A 95 g tubular heater has to be fixed to the top of a grill's post, and this part does it. Datum: centre of its underside, z up.

The heater's two legs are 6.5 mm tubes of stainless 304, standing upright at (±6, 0). Their bends begin at z = 2.5. The part is joined to them for good before the heater goes into the grill, and must leave the thin sheath tight.

It lies on a steel seat 26 mm wide and 54 mm long, 1.5 mm thick, which has 9 mm holes round the legs and 3.4 mm holes at (±6, ±17). M3 × 6 screws with 5.6 mm heads go down through these into threads that start directly under the seat and are 1.8 mm long.

No food load reaches it, only the heater's weight and knocks. It also earths the sheath. It runs hot for hours. Quantity: 150,000 a year.

A tight, lasting and conducting joint to a thin 304 tube suggests a laser weld, and the same steel welds to it most simply. So the flange is 304 sheet, 1 mm thick, pierced and blanked to the seat's 26 × 54 mm.

A bare 1 mm edge would hold the legs over a very short length. Collars drawn 1.3 mm out of the sheet bring that to 2.3 mm and give the laser a thin rim to weld round. They point down. Upwards they would end 0.2 mm short of the bends; downwards they leave 1.5 mm free there, and they fit inside the seat's 1.5 mm holes, 7.5 mm in 9.

Screw holes are 3.4 mm. With flange and seat 2.5 mm thick together, a 6 mm screw has 3.5 mm left, enough to fill the 1.8 mm of thread.

The part in CadQuery (millimetres):

```python
"""Heater flange. Its two collars point away from the heater's bends, and are welded round its cold legs."""

import cadquery as cq

COLUMN_W = 26
LEG_X = 6
TIE_X = 6
SEAT_Y = 17
M3_CLEAR = 3.4
LEGS = [(-LEG_X, 0), (LEG_X, 0)]
SEATS = [(x, y) for x in (-TIE_X, TIE_X) for y in (-SEAT_Y, SEAT_Y)]  # screws through the seat
TUBE_D = 6.5
FLANGE_T = 1
FLANGE_COLLAR = 1.3
SEAT_L = 54
SEAT_CORNER = 2

flange = (
    cq.Workplane("XY")
    .box(COLUMN_W, SEAT_L, FLANGE_T, centered=(True, True, False))
    .edges("|Z")
    .fillet(SEAT_CORNER)
    .faces("<Z")
    .workplane(origin=(0, 0, 0))
    .pushPoints(LEGS)
    .circle((TUBE_D + FLANGE_T) / 2)
    .extrude(FLANGE_COLLAR)
    .faces(">Z")
    .workplane(origin=(0, 0, 0))
    .pushPoints(LEGS)
    .hole(TUBE_D)
    .faces(">Z")
    .workplane(origin=(0, 0, 0))
    .pushPoints(SEATS)
    .hole(M3_CLEAR)
)

result = flange
```
